An indicator LED sits deep inside a relay socket, and its light must show at the top of a plastic tower. The datum is the shoulder inside the tower. Below it is a 3.0 mm hole, 2.0 mm deep, that must hold the part without glue; above it a 3.8 mm recess opens through the tower's sloping top, which lies 0.5 mm above the shoulder at the hole's axis and 1.7 mm at its highest edge. The LED shines upward from the upper edge of an upright circuit board, 15.1 mm below the shoulder, and sits on the board's front face, which lies 1.0 mm behind the hole's axis. The part goes in from above, must not rise above that edge, and sees up to 60 °C. Production is 300,000 a year.

Light travels best down a straight, clear path, so this is a plain rod with a head, moulded in polycarbonate, which stays firm at 60 °C.

The rod is 2.7 mm in diameter and 14.8 mm long below the shoulder. It ends 0.3 mm above the board's edge, close to the LED without touching. Its radius of 1.35 mm reaches past the board's front face, so its end covers the LED.

The head is 3.6 mm across and 1.5 mm high. It rests on the shoulder, which sets the depth, and stays 0.2 mm below the highest edge of the tower's sloping top. Its upper edge is rounded to 0.5 mm.

Just under the head, a 2.4 mm long collar is 3.08 mm across, with six low ridges to 3.2 mm. They crush in the 3.0 mm hole and hold the guide. A 0.2 mm chamfer starts the collar in the hole.

CAD program (build123d, mm):

```python
"""Light guide."""

from build123d import *

GRIP, RIBBED = 0.04, 0.2  # the collar's oversize on the radius, and on the diameter over its six crush ribs
LENS_D = 3.6
LENS_H = 1.5
GUIDE_D, GUIDE_L, GUIDE_GRIP = 3, 14.8, 2

rod = GUIDE_D / 2 - 0.15
with BuildPart() as guide:
    with BuildSketch(Plane.XZ):
        Circle(GUIDE_D / 2 + GRIP)
        RegularPolygon((GUIDE_D + RIBBED) / 2, 6)
    extrude(amount=GUIDE_GRIP + 0.4)
    chamfer(guide.edges().group_by(Axis.Y)[0], 0.2)
    with BuildSketch() as section:
        Polygon((0, -GUIDE_L), (rod, -GUIDE_L), (rod, 0), (LENS_D / 2, 0), (LENS_D / 2, LENS_H), (0, LENS_H))
        fillet(section.vertices().group_by(Axis.Y)[-1].sort_by(Axis.X)[-1], 0.5)
    revolve(axis=Axis.Y)

result = guide.part
```
